The two outdoor stairs of a modular substation need posts for their railings. One post has to serve both places: ten stand on the landings and six on the flights, so 640 a year at 40 buildings.

Heights on a landing count from its walking surface. The edge beam is a channel 160 mm high with its top at -4. Its two 5 mm flange edges mostly face the post. Rails of 25 mm tube lie against the post's walkway side, with their centres at 636 and 1,121.

On a flight, which climbs at 40°, the handrail's centre runs 1,221 mm vertically above the top edge of the stringer. That is a channel 200 mm deep, also with 5 mm flange edges toward the post.

Take one person leaning outward on the handrail with 300 N. The posts stand in rain and snow, from -40 to +40 °C.

The post has to hold a handrail 1,125 mm above the beam's top, and present flat faces to both beam and rails. Square tube does that without brackets. It is S235, sawn square at both ends, welded in place and then painted.

- **Section 50 x 50 x 3.** Leaning gives 300 x 1,125 / 7,800 mm³ = 43 MPa just above the beam.
- **Length 1,300 on a landing.** It covers the beam's full 160 mm, so both flange edges can be welded, and ends 15 mm above the handrail's centre.
- **Length 1,500 on a flight.** There the foot of a 1,300 post would reach only about 63 mm below the stringer's top edge, so it would meet one flange. That joint would be much weaker than the tube. It would rely on the rails to share the push, and they can't share enough. The flange, 5 mm thick and welded over 65 mm, yields at 235 x 65 x 5² / 6 = 64 N m, which is only about 50 N at the handrail. At the lowest post the handrail, a 25 x 3 tube 1,440 mm down from the landing's last post, would see some 250 x 1,440 / 1,020 mm³ = 350 MPa from the rest, and it yields at 235. At 1,500 the feet reach 263 mm down at the post's middle, past the stringer's 200 / cos 40° = 261, and both flange edges can be welded. As the feet are sawn square, the lower edge is met only on the uphill side, over some 28 mm of the post's 50. That is enough: it takes 300 x 1,221 / 255 = 1.4 kN, or 17 MPa in a weld 3 mm thick. That joint still has to be tested.
- **One tube, two lengths.** One length can't serve both places: on a landing a 1,500 post would hang 200 mm below the beam, and four of the ten would run into the landing's legs. So 400 a year are sawn at 1,300 and 240 at 1,500. The price is a second stop setting. The program draws the flight's post, or the landing's with `ON_FLIGHT = false`.
- **Open ends.** There are no caps; rain that enters at the top runs out at the foot. The lowest posts of a flight end only 22 mm above the ground, so snow and ice have to be cleared from under them, or the water stays in and freezes.

The part in OpenSCAD (millimetres):

```openscad
// Rail post, drawn upward from its foot; on a landing the foot lies 164 below the walking surface.
// As set, it is the longer post of a flight.

$fn = 96;

LIGHT_WALL = 3;
RAIL_POST = 50;
RAIL_POST_H = 1300;    // on a landing
FLIGHT_POST_H = 1500;  // reaches both flanges of the stringer
ON_FLIGHT = true;      // false for a landing's post

eps = 0.01;

// A rectangle about its middle.
module pad(w, h, r) {
    offset(r = r)
        square([w - 2 * r, h - 2 * r], center = true);
}

// Cold-formed rectangular tube.
module hollow(w, h, wall) {
    difference() {
        pad(w, h, 2 * wall);
        pad(w - 2 * wall, h - 2 * wall, wall);
    }
}

linear_extrude(height = ON_FLIGHT ? FLIGHT_POST_H : RAIL_POST_H)
    hollow(RAIL_POST, RAIL_POST, LIGHT_WALL);
```
